Design the turning face of a robot joint, which takes its torque from two orbiting gear discs. Depths run down from the output face.

- Host link: eight M4 on a 24.5 mm circle from 22.5°, and two 2.5 mm dowels at 0° and 180°, 2.5 mm proud.
- Outer bearing: 35 mm bore, depth 1.2 to 6.2, fitted from the gear side.
- Inner bearing: 17 mm outside, 0.9 to 6.9, also from the gear side. A cap of 15.94 by 0.5 mm closes the centre.
- Eight hard sleeves, bore 4.52 mm, on a 30 mm circle from 0°, depth 7.2 to 16.7. The discs push any one sideways with 830 N, at 9.25 or 14.45.
- A rear carrier with 4.55 mm sockets, 1.8 mm deep from 16.8, must be drawn tight against this part.

Peak torque is 50 N m, with 25 N m of tilt. Make 1,200 yearly.

Eight pins have to reach through the sleeves into the carrier. Pressed pins would need 4.5 mm holes, only 0.25 mm from the outer bearing's seat, so the pins are one piece with the flange, milled out of a turned collar. The steel is stainless 420, bought quenched and tempered, so no heat treatment moves them afterwards.

They are 4.5 mm h8, each placed within 0.025 mm. A 0.5 mm fillet strengthens the root; its outer side is trimmed to a 34.7 mm circle so that the 35 mm bearing passes. An M2.5 thread in each end lets screws draw the carrier up.

Both bearing seats are cut in one chucking: 35.01 mm outside and 16.99 mm inside, each a light press. The M4 holes stop 1.4 mm short of the back, which keeps grease in.

The part in build123d (millimetres):

```python
"""Output flange. Heights run up to the output face at z = 36.2, so a depth in the brief is 36.2 less z."""

import math
from build123d import *

SHOULDER_Z = 30
RECESS_D = 43
FLANGE_D = 36.5
FLANGE_Z = 36.2
EDGE = 0.3  # edge breaks and lead-ins
END_PLAY = 0.05
RING_FIT = 0.01
OUTPUT_N, OUTPUT_PCD, OUTPUT_M, OUTPUT_DEPTH = 8, 24.5, 4, 4.4
DOWEL_L = 6
DOWEL_PROUD = 2.5
DOWEL_HOLE = 2.48
DOWEL_DRILL = 2.3
PITCH = {1.6: 0.35, 2.5: 0.45, 3: 0.5, 4: 0.7, 5: 0.8, 24: 0.5}  # ISO metric threads, coarse but for the M24
FRONT_BEARING = (35, 44, 5)  # 6707
NOSE_BEARING = (6, 17, 6)
DISC_T = 4.6
SPACER_T = 0.5
POST_PCD, POST_D, POST_ROOT_R, POST_SEAT = 30, 4.5, 0.5, 1.8  # the output pins, one piece with the flange
POST_M = 2.5
POST_THREAD = 4.6
NOSE_Z = FLANGE_BACK = 29.3
FRONT_DISC_Z = FLANGE_BACK - END_PLAY - DISC_T
SPACER_Z = FRONT_DISC_Z - END_PLAY - SPACER_T
REAR_DISC_Z = SPACER_Z - END_PLAY - DISC_T
CARRIER_TOP = REAR_DISC_Z - END_PLAY
POST_Z = CARRIER_TOP - POST_SEAT
NOSE_LIP_BORE = 14
CAP_D = 16
CAP_T = 0.5
UP = (Align.CENTER, Align.CENTER, Align.MIN)


def polar(radius, angle):
    return radius * math.cos(math.radians(angle)), radius * math.sin(math.radians(angle))


def circle_of(pcd, count, start=0):
    return [polar(pcd / 2, start + k * 360 / count) for k in range(count)]


def outline(corners):
    """The (radius, height) points of a half section; a third number chamfers that corner."""
    points = []
    for k, (r, z, *size) in enumerate(corners):
        if not size:
            points.append((r, z))
            continue
        for other in (corners[k - 1], corners[(k + 1) % len(corners)]):
            share = size[0] / math.dist((r, z), other[:2])
            points.append((r + (other[0] - r) * share, z + (other[1] - z) * share))
    return points


def section(corners):
    """A half section in the XZ plane, ready to revolve."""
    with BuildSketch(Plane.XZ) as sketch:
        with BuildLine():
            Polyline(*outline(corners), close=True)
        make_face()
    return sketch.sketch


def blind_hole(d, depth, mouth=0.2):
    """The half section of a flat-bottomed hole below z = 0, with a chamfered mouth."""
    return [(0, 0), (d / 2 + mouth, 0), (d / 2, -mouth), (d / 2, -depth), (0, -depth)]


def tapped_hole(m, thread, drilled, mouth=0.1):
    """The same for a tapped hole, whose tap drill runs on past the thread."""
    core = (m - PITCH[m]) / 2
    return blind_hole(m, thread, mouth)[:-1] + [(core, -thread), (core, -drilled), (0, -drilled)]


def cutter(corners):
    with BuildPart() as tool:
        revolve(section(corners), Axis.Z)
    return tool.part


def at_height(z, points):
    return [(x, y, z) for x, y in points]


POSTS = circle_of(POST_PCD, OUTPUT_N)
DOWELS = circle_of(OUTPUT_PCD, 2)
OUTPUT_HOLES = circle_of(OUTPUT_PCD, OUTPUT_N, 180 / OUTPUT_N)
OUTPUT_DRILLED = OUTPUT_DEPTH + 1.1
FRONT_BEARING_TOP = SHOULDER_Z + FRONT_BEARING[2]
FLANGE_SEAT_D, NOSE_SEAT_D, NOSE_TOP = FRONT_BEARING[0] + RING_FIT, NOSE_BEARING[1] - RING_FIT, NOSE_Z + NOSE_BEARING[2]
FLANGE_LEAD_D, FLANGE_LEAD_L = POST_PCD + POST_D + 0.2, 0.5
POST_DRILLED, DOWEL_DEPTH = POST_THREAD + 0.8, DOWEL_L - DOWEL_PROUD
DOWEL_DRILLED = DOWEL_DEPTH + 0.6
FLANGE = [
    (FLANGE_LEAD_D / 2, POST_Z), (FLANGE_LEAD_D / 2, SHOULDER_Z - FLANGE_LEAD_L), (FLANGE_SEAT_D / 2, SHOULDER_Z),
    (FLANGE_SEAT_D / 2, FRONT_BEARING_TOP), (FLANGE_D / 2, FRONT_BEARING_TOP), (FLANGE_D / 2, FLANGE_Z, EDGE), (CAP_D / 2, FLANGE_Z, 0.15),
    (CAP_D / 2, FLANGE_Z - CAP_T), (NOSE_LIP_BORE / 2, FLANGE_Z - CAP_T), (NOSE_LIP_BORE / 2, NOSE_TOP), (NOSE_SEAT_D / 2, NOSE_TOP),
    (NOSE_SEAT_D / 2, FLANGE_BACK + EDGE), (NOSE_SEAT_D / 2 + EDGE, FLANGE_BACK), (NOSE_SEAT_D / 2 + EDGE, POST_Z)]

bolt_hole = cutter(tapped_hole(OUTPUT_M, OUTPUT_DEPTH, OUTPUT_DRILLED, 0.05))
screw_hole = cutter(tapped_hole(POST_M, POST_THREAD, POST_DRILLED))
dowel_hole = cutter(blind_hole(DOWEL_HOLE, DOWEL_DEPTH)[:-1] + [(DOWEL_DRILL / 2, -DOWEL_DEPTH), (DOWEL_DRILL / 2, -DOWEL_DRILLED), (0, -DOWEL_DRILLED)])
with BuildPart() as flange:
    with Locations((0, 0, FLANGE_BACK)):  # the blank
        Cylinder(RECESS_D / 2, FLANGE_Z - FLANGE_BACK, align=UP)
    with Locations(*at_height(POST_Z, POSTS)):  # the output pins
        Cylinder(POST_D / 2, FLANGE_BACK - POST_Z, align=UP)
    fillet(flange.faces().filter_by(Plane.XY).sort_by(Axis.Z)[-2].inner_wires().edges(), POST_ROOT_R)
    chamfer(flange.edges().group_by(Axis.Z)[0], EDGE)
    revolve(section(FLANGE), Axis.Z, mode=Mode.INTERSECT)
    with Locations(*at_height(POST_Z, POSTS)):
        add(screw_hole, rotation=(180, 0, 0), mode=Mode.SUBTRACT)
    with Locations(*at_height(FLANGE_Z, OUTPUT_HOLES)):
        add(bolt_hole, mode=Mode.SUBTRACT)
    with Locations(*at_height(FLANGE_Z, DOWELS)):
        add(dowel_hole, mode=Mode.SUBTRACT)

result = flange.part
```
